- The scale of a hand-held gauge: 100 equal divisions in one full turn, read against a black pointer. Every fifth mark must stand out.
- Marks at least 1.2 mm apart, centre to centre.
- Angles run clockwise from the zero mark, radii from the pointer's axis.
- The bezel surrounds the dial with a 56.1 mm bore and must centre it.
- A lug on the window turns the dial when zero is set. It is 2.0 mm wide, lies between 26.85 and 27.85 mm radius at 135°, and reaches 0.5 mm down from the dial's face. Its slack should stay below 0.2 point.
- The window's skirt hides everything beyond 26.8 mm radius.
- The pointer's 3.0 mm hub passes through the centre. The pointer reaches 25 mm.
- There is 0.7 mm of height between case and skirt, and a light spring pushes from below.
- 3,000 a year.

Marks 1.2 mm apart need a radius of at least 100 x 1.2 / 2π = 19.1 mm. I put the ticks close to the skirt, ending at 26.2 mm. The short ones are 3.8 mm long, so even their inner ends are 1.41 mm apart. Every fifth is 4.8 mm long. They are 0.3 mm wide, sunk 0.3 mm and filled black on white paint.

The 20 long ticks look alike, so without figures neither zero nor the tens can be told without counting. The figures 0 to 90 therefore stand upright at every tenth tick, 2.5 mm high. They are sunk and filled like the ticks, which saves a separate printing. Centred at 18.5 mm radius, even the two-digit ones stay at least 0.5 mm inside the long ticks.

The blank is laser cut from 0.6 mm aluminium sheet, which leaves 0.1 mm of the height free. It is 55.8 mm across. The 0.15 mm of room in the bezel can shift the reading by 0.15 / 22.4 rad, or 0.11 point.

The notch for the lug is 2.3 mm wide. Its 0.3 mm of slack at 27.35 mm radius is 0.63°, or 0.17 point. It stops at 26.5 mm, just outside the ticks. The 4 mm centre hole stays clear of the hub, so the dial never rubs on the pointer.

CAD program (build123d, mm):

```python
"""Dial, face up, with its back on z = 0 and the zero mark on +y. Angles here run anticlockwise from +x: the lug's 135° is -45."""

from build123d import *

CUT_PLAY = 0.3  # round laser-cut edges
DIAL_T = 0.6
DIVISIONS = 100
TICK_R, TICK_L, TICK_LONG, TICK_W, TICK_DEPTH = 26.2, 3.8, 4.8, 0.3, 0.3
FIGURE_STEP, FIGURE_R, FIGURE_FONT = 10, 18.5, 3.5  # this font size makes figures 2.5 mm high
DIAL_HOLE, KEY_W, KEY_ANGLE = 4, 2, -45
BEZEL_BORE = 56.1
SKIRT_D = 53.6
DIAL_D = BEZEL_BORE - CUT_PLAY  # the bezel centres the dial, clear of the pointer's hub


def dial_outline():
    with BuildSketch() as outline:
        Circle(DIAL_D / 2)
        with PolarLocations(DIAL_D / 2, 1, KEY_ANGLE):
            Rectangle(DIAL_D - SKIRT_D + 2 * CUT_PLAY, KEY_W + CUT_PLAY, mode=Mode.SUBTRACT)
        Circle(DIAL_HOLE / 2, mode=Mode.SUBTRACT)
    return outline.sketch


TICKS = [(90 - k * 360 / DIVISIONS, TICK_L if k % 5 else TICK_LONG) for k in range(DIVISIONS)]

with BuildPart() as dial:
    extrude(dial_outline(), amount=DIAL_T)
    with BuildSketch(Plane.XY.offset(DIAL_T)):
        for angle, length in TICKS:
            with PolarLocations(TICK_R - length / 2, 1, angle):
                Rectangle(length, TICK_W)
        for k in range(0, DIVISIONS, FIGURE_STEP):  # upright, and sunk with the ticks
            with PolarLocations(FIGURE_R, 1, TICKS[k][0], rotate=False):
                Text(str(k), FIGURE_FONT, align=(Align.CENTER, Align.CENTER))
    extrude(amount=-TICK_DEPTH, mode=Mode.SUBTRACT)

result = dial.part
```
